This is the front frame of a server drive tray. It carries the handle lever and its release button, and lets cooling air through.

Datum: x across from the tray's middle, y back from the rear of the frame's sheet shield, z up from the tips of the shield's fingers (mm).
- Lever: 3 mm pin at x -47.5, y -16, put in from above, its head (4.6 × 0.8) resting at z 26.2; body z 3.8 to 10.4; swings 55° forward. Its spring's leg needs a wall 5.4 behind the pin.
- Closed lever's back: x 16, y -22.4.
- Button: 3 × 10 dowel at x 32, y -9.5; turns 13°. Its coil spring, 4.4 across, pushes back at x 38.4, z 7.1, to y -2.4.
- Side faces: x -50.6 and 51.4 under the side rails, which begin at y -10.3 (left) and -15 (right); ahead of them the frame is about flush with the rails' outer faces, x -53 and 56. Screws 2.6 × 8 at y -6.5, z 20 (left) and y -4.5, z 7.7 (right). Left locating stud: 2.2 across, y -3.5, z 14.8.
- Two 3 mm light lenses: x 52, z 15.1 and 20.7.
- Height: z 2 to 27.6 with the shield's sheet on; only its sprung fingers reach lower, to z 0.
- Shield: 0.2 spring steel round the frame's back, underside and top. Its leaf on top reaches forward to about y -23 and needs a recess under it; the side screws clamp its ears.
- Load: 25 N at the lever's end, 80 from its pin.
- Air for 25 W; V-0; 100,000 a year.

The frame must hold two pivots in a low slot and still leave about half of its height for air. PC-ABS V0 is moulded in one piece, with the slot and vents opening to the front and slides for the underside and sides.

Thirty vents, 5.3 square, stand in two rows above the slot. The slot's floor is only about 1.2 thick at the front, so a pad doubles it to 2.3 round the lever pin. A post and four ribs tie floor to roof. The post also stops the open lever and takes its spring's leg; one of the ribs stops the closed lever.

The dowel presses into a six-sided seat, 2.92 across flats. The flats grip it, and the corners take the displaced plastic, which limits hoop strain. Chamfers of 0.4 on both slot lips lead the lever in. A spigot locates the button's spring. Most deep walls have 0.6° of draft.

CAD program (FreeCAD, mm):

```python
"""Bezel."""

import FreeCAD as App
import Part
from FreeCAD import Vector
from math import cos, radians, sin, tan

HALF = 101.6 / 2
T = 0.8
FOIL, FOIL_R = 0.2, 1.2  # spring strip, and its tightest bend
DRAFT, DEEP_DRAFT, WALL = 1, 0.6, 1.6
FLANGE_X = {-1: -HALF, 1: HALF + T}
RAIL_X = {side: x + side * FOIL for side, x in FLANGE_X.items()}
BODY_X = {side: x - side * FOIL for side, x in FLANGE_X.items()}
RAIL_T = 2
SEAM_YS = (-10.3, -15)
EAR_TOP = 26.8
LEFT_FIXING, LEFT_STUD = (-6.5, 20), (-3.5, 14.8)
RIGHT_FIXING = (-4.5, 7.7)
STUD_D = 2.2
STUD_L = 2
LENS_X = 52
LENS_D = 3
PIPE_ZS = (15.1, 20.7)
BEZEL_XS, BEZEL_ZS, REAR_Y = (RAIL_X[-1] - RAIL_T, 56.1), (2.2, 27.4), -FOIL_R
FRONT = [(BEZEL_XS[0], -24.7, 5), (-39, -30, 55), (-12, -31.2, 200), (38, -25.4, 200), (BEZEL_XS[1], -25.8, 0.8)]
FRONT_Y, FRONT_T = -31, 2.4
VENT, VENT_R, VENT_PITCH, VENT_COUNT, VENT_AT = 5.3, 1.6, (6.4, 7), (15, 2), (-1.4, 19.2)
LEVER_SLOT_ZS, BACK_Y, RECESS_Y, LIP_CHAMFER = (3.35, 10.9), -2.4, -20.5, 0.4
ROOM_XS, ROOM_ZS = (-42.8, 54.7), (12.7, 25.8)
BOSS_D, BOSS_L, PILOT_D = 5.6, 6.2, 2.2
TIE_RIBS = [(-27, -21.5), (-5, -21.5)]  # they tie the slot's floor to its roof
LEAF = [(BODY_X[-1], 0), (BODY_X[-1], -18.5, 2), (1.4, -26.3, 300), (53.3, -18.5, 2), (53.3, 0)]
LEVER_X, LEVER_Y, LEVER_ZS, LEVER_OPEN = -47.5, -16, (3.8, 10.4), 55
LEVER_OVER = 0.35  # degrees past the latch, so that the hook always drops in
MID_Z = sum(LEVER_ZS) / 2
PIVOT_D = 3
PIVOT_L = 10
PIVOT_SEAT = 2.92
PIN_HEAD = (4.6, 0.8)
PIN_TOP = 26.2
PIN_SEAT = 2.98
HUB_R = 4.6
HUB_Z = 4.7
PAD_Z = 4.5
NOSE_YS = (-17, -12.8)
OPEN_STOP = [
    (
        LEVER_X - along * cos(radians(LEVER_OPEN)) + (NOSE_YS[1] - LEVER_Y) * sin(radians(LEVER_OPEN)),
        LEVER_Y + along * sin(radians(LEVER_OPEN)) + (NOSE_YS[1] - LEVER_Y) * cos(radians(LEVER_OPEN)),
    )
    for along in (12, 4.3)
]
POST_Y, POST_X = OPEN_STOP[1][1], -38
CLOSED_STOP = (16, -22.4)
LOCK_END_Y = -14.3
BUTTON_X = 32
BUTTON_Y = -9.5
BUTTON_TURN = 13
BUTTON_SIDE_X = 41.3
FORK_X = 23.6
FORK_YS = (LOCK_END_Y + 0.35, -9.9)
COIL_X = 38.4
SPIGOT = (3, 2.5)
CHAMBER_X = BUTTON_X + (BUTTON_SIDE_X - BUTTON_X) / cos(radians(BUTTON_TURN)) + (BUTTON_Y - RECESS_Y) * tan(radians(BUTTON_TURN))


def outline(corners, w=0):
    """A face at height w; a corner's third number is its radius."""
    points = [Vector(c[0], c[1], w) for c in corners]
    ends, arcs = [], []
    for i, corner in enumerate(corners):
        p = points[i]
        if len(corner) < 3:
            ends.append((p, p))
            arcs.append(None)
            continue
        r = corner[2]
        back = (points[i - 1] - p).normalize()
        ahead = (points[(i + 1) % len(points)] - p).normalize()
        half = back.getAngle(ahead) / 2
        start, end = p + back * (r / tan(half)), p + ahead * (r / tan(half))
        middle = p + (back + ahead).normalize() * (r / sin(half) - r)
        ends.append((start, end))
        arcs.append(Part.Arc(start, middle, end).toShape())
    edges = []
    for i, arc in enumerate(arcs):
        if arc:
            edges.append(arc)
        edges.append(Part.LineSegment(ends[i][1], ends[(i + 1) % len(ends)][0]).toShape())
    return Part.Face(Part.Wire(edges))


def box_corners(u0, u1, v0, v1, *radius):
    return [(u0, v0, *radius), (u1, v0, *radius), (u1, v1, *radius), (u0, v1, *radius)]


def prism(face, plane, amount):
    """The face extruded from the plane."""
    solid = face.extrude(Vector(0, 0, amount))
    solid.Placement = plane
    return solid


def tapered_box(plane, amount, taper, u0, u1, v0, v1, *radius):
    """A box from the plane; the taper narrows it on the way."""
    inset = abs(amount) * tan(radians(taper))
    base = outline(box_corners(u0, u1, v0, v1, *radius))
    end = outline(box_corners(u0 + inset, u1 - inset, v0 + inset, v1 - inset, *[r - inset for r in radius]), amount)
    solid = Part.makeLoft([base.OuterWire, end.OuterWire], True, True)
    solid.Placement = plane
    return solid


def facing(y):
    return App.Placement(Vector(0, y, 0), App.Rotation(Vector(1, 0, 0), 90))


def level(z):
    return App.Placement(Vector(0, 0, z), App.Rotation())


def sloped(y, z, lean):
    """A level plane through (y, z), tilted by the deep draft; it rises to the rear if lean is -1."""
    return App.Placement(Vector(0, y, z), App.Rotation(Vector(1, 0, 0), -lean * DEEP_DRAFT))


def above(plane):
    return prism(outline(box_corners(-100, 100, -100, 100)), plane, 50)


def vents():
    """The first column runs on as two tubes, which carry the left screw's boss."""
    pins = []
    for i in range(VENT_COUNT[0]):
        for j in range(VENT_COUNT[1]):
            x = VENT_AT[0] + (i - (VENT_COUNT[0] - 1) / 2) * VENT_PITCH[0]
            z = VENT_AT[1] + (j - (VENT_COUNT[1] - 1) / 2) * VENT_PITCH[1]
            pins.append(tapered_box(facing(FRONT_Y), FRONT_Y - LEFT_FIXING[0], DEEP_DRAFT,
                                    x - VENT / 2, x + VENT / 2, z - VENT / 2, z + VENT / 2, VENT_R))
    return Part.makeCompound(pins)


def stop_rib(x, y):
    """A rib from the back wall of the lever's slot, which ends at (x, y)."""
    root = 0.6 + tan(radians(DEEP_DRAFT)) * (BACK_Y - y)
    return prism(outline([(x - 0.6, y), (x + 0.6, y), (x + root, BACK_Y), (x - root, BACK_Y)]), level(BEZEL_ZS[0]), ROOM_ZS[0])


def pivot_pad():
    """Doubles the slot's floor round the lever's pin, back to the wall."""
    x0, x1, front = LEVER_X - HUB_R, LEVER_X + HUB_R, LEVER_Y - HUB_R
    flare = tan(radians(DEEP_DRAFT)) * (BACK_Y - front)
    pad = prism(outline([(x0, front, HUB_R - 0.2), (x1, front, HUB_R - 0.2), (x1 + flare, BACK_Y), (x0 - flare, BACK_Y)]), level(BEZEL_ZS[0]), HUB_Z)
    return pad.cut(above(sloped(LEVER_Y, PAD_Z, -1)))


def lever_slot():
    """The room of lever and button, with the stops of both and the seats of their springs."""
    flare = tan(radians(DEEP_DRAFT)) * (BACK_Y - RECESS_Y)
    slot = tapered_box(facing(FRONT_Y), FRONT_Y - BACK_Y, DEEP_DRAFT, -60, 60, *LEVER_SLOT_ZS)
    slot = slot.cut(prism(outline([(CHAMBER_X, RECESS_Y), (61, RECESS_Y), (61, BACK_Y), (CHAMBER_X - flare, BACK_Y)]), level(0), ROOM_ZS[0]))
    for x, y in ((CLOSED_STOP[0], CLOSED_STOP[1] + (CLOSED_STOP[0] - LEVER_X) * sin(radians(LEVER_OVER))), (FORK_X + 1.2, FORK_YS[1]), *TIE_RIBS):
        slot = slot.cut(stop_rib(x, y))
    # A post behind the pivot ties floor to roof, stops the open lever's nose and takes the spring's leg
    post = prism(outline([*OPEN_STOP, (POST_X, POST_Y), (POST_X + flare, BACK_Y), (OPEN_STOP[0][0], BACK_Y)]), level(0), ROOM_ZS[0])
    spigot = Part.makeCylinder(SPIGOT[0] / 2, SPIGOT[1], Vector(COIL_X, BACK_Y, MID_Z), Vector(0, -1, 0))
    return slot.cut(post).cut(pivot_pad()).cut(spigot)


def bezel_room():
    """The hollows behind the grille and in the post, and the recesses on top for the shield and for the head of the lever's pin."""
    rear, (low, high), head = facing(REAR_Y), ROOM_ZS, PIN_HEAD[0] / 2 + 0.3
    # The recess for the pin's head is widest at the rear
    head_l = REAR_Y - (LEVER_Y - head)
    wide = head + tan(radians(DEEP_DRAFT)) * head_l
    head_floor = PIN_TOP - tan(radians(DEEP_DRAFT)) * head_l
    shield = sloped(0, EAR_TOP - 0.25, 1)
    room = tapered_box(rear, REAR_Y - FRONT_Y, DEEP_DRAFT, *ROOM_XS, low, high).common(
        prism(outline([*[(x, y + FRONT_T, r) for x, y, r in FRONT], (BEZEL_XS[1], 0), (BEZEL_XS[0], 0)]), level(0), 30)
    )
    return room.multiFuse([
        tapered_box(rear, REAR_Y - SEAM_YS[1], DEEP_DRAFT, ROOM_XS[0], 60, low, 30),
        tapered_box(rear, REAR_Y - LEFT_FIXING[0], DEEP_DRAFT, BODY_X[-1] + 1.2, 0, low, 30),
        tapered_box(rear, REAR_Y - POST_Y - 2, DEEP_DRAFT, OPEN_STOP[1][0], POST_X - WALL, PAD_Z, low - WALL, 0.8),
        tapered_box(rear, head_l, DEEP_DRAFT, LEVER_X - wide, LEVER_X + wide, head_floor, 31),
        prism(outline(LEAF).makeOffset2D(0.3), shield, 3),
        prism(outline(box_corners(-60, 60, SEAM_YS[1], 1)), shield, 3),
    ]).removeSplitter()


def bezel_underside():
    """The pockets round the right screw's boss, and the seats of both pins."""
    xs, under = (CHAMBER_X + WALL, BODY_X[1] - WALL), level(BEZEL_ZS[0])
    # Six crush flats grip the button's pivot, and the corners between them take what it displaces
    seat_r = PIVOT_SEAT / cos(radians(30)) / 2
    seat = prism(
        outline([(BUTTON_X + seat_r * cos(radians(a)), BUTTON_Y + seat_r * sin(radians(a)), 0.5) for a in range(0, 360, 60)]),
        under, PIVOT_L,
    )
    pocket = tapered_box(under, 8.5, DRAFT, xs[0], BEZEL_XS[1] - WALL, RECESS_Y + WALL, SEAM_YS[1] - WALL)
    return pocket.multiFuse([
        tapered_box(under, 8.5, DRAFT, *xs, RECESS_Y + WALL, RIGHT_FIXING[0] - BOSS_D / 2),
        tapered_box(under, RIGHT_FIXING[1] - BOSS_D / 2 - BEZEL_ZS[0], DRAFT, *xs, RIGHT_FIXING[0] - BOSS_D, BACK_Y),
        seat,
        Part.makeCylinder((PIVOT_D - 1) / 2, PIVOT_L + 2, Vector(BUTTON_X, BUTTON_Y, BEZEL_ZS[0])),
        Part.makeCylinder(PIN_SEAT / 2, PIN_TOP - BEZEL_ZS[0], Vector(LEVER_X, LEVER_Y, BEZEL_ZS[0])),
    ]).removeSplitter()


left, right = BODY_X.values()
bezel = prism(outline([*FRONT, (BEZEL_XS[1], SEAM_YS[1]), (right, SEAM_YS[1]), (right, REAR_Y), (left, REAR_Y),
                       (left, SEAM_YS[0]), (BEZEL_XS[0], SEAM_YS[0])]), level(BEZEL_ZS[0]), 26)
bezel = bezel.cut(above(sloped(SEAM_YS[1], BEZEL_ZS[1], -1)))
top = max(bezel.Faces, key=lambda face: face.CenterOfMass.z)
bezel = bezel.makeFillet(0.5, [e for e in top.Edges if FRONT_Y - 1 < e.CenterOfMass.y < SEAM_YS[1] - 1])
bezel = bezel.cut(lever_slot())
# Both lips of the slot lead the lever in
lips = [
    e for e in bezel.Edges
    if FRONT_Y - 1 < e.CenterOfMass.y < RECESS_Y - 4
    and LEVER_SLOT_ZS[0] - 0.1 < e.CenterOfMass.z < LEVER_SLOT_ZS[1] + 0.1
]
bezel = bezel.makeChamfer(LIP_CHAMFER, lips)
for hollow in (bezel_room(), vents(), bezel_underside()):
    bezel = bezel.cut(hollow)
for z in PIPE_ZS:
    bezel = bezel.cut(Part.makeCylinder((LENS_D + 0.4) / 2, 10, Vector(LENS_X, FRONT_Y, z), Vector(0, 1, 0)))
bezel = bezel.fuse(Part.makeCylinder(BOSS_D / 2, BOSS_L, Vector(left, *LEFT_FIXING), Vector(1, 0, 0)))
for side, fixing in ((-1, LEFT_FIXING), (1, RIGHT_FIXING)):
    bezel = bezel.cut(Part.makeCylinder(PILOT_D / 2, BOSS_L + 0.6, Vector(BODY_X[side], *fixing), Vector(-side, 0, 0)))
bezel = bezel.cut(Part.makeCylinder((STUD_D + 0.2) / 2, STUD_L, Vector(left, *LEFT_STUD), Vector(1, 0, 0)))

result = bezel.removeSplitter()
Part.show(result)
```
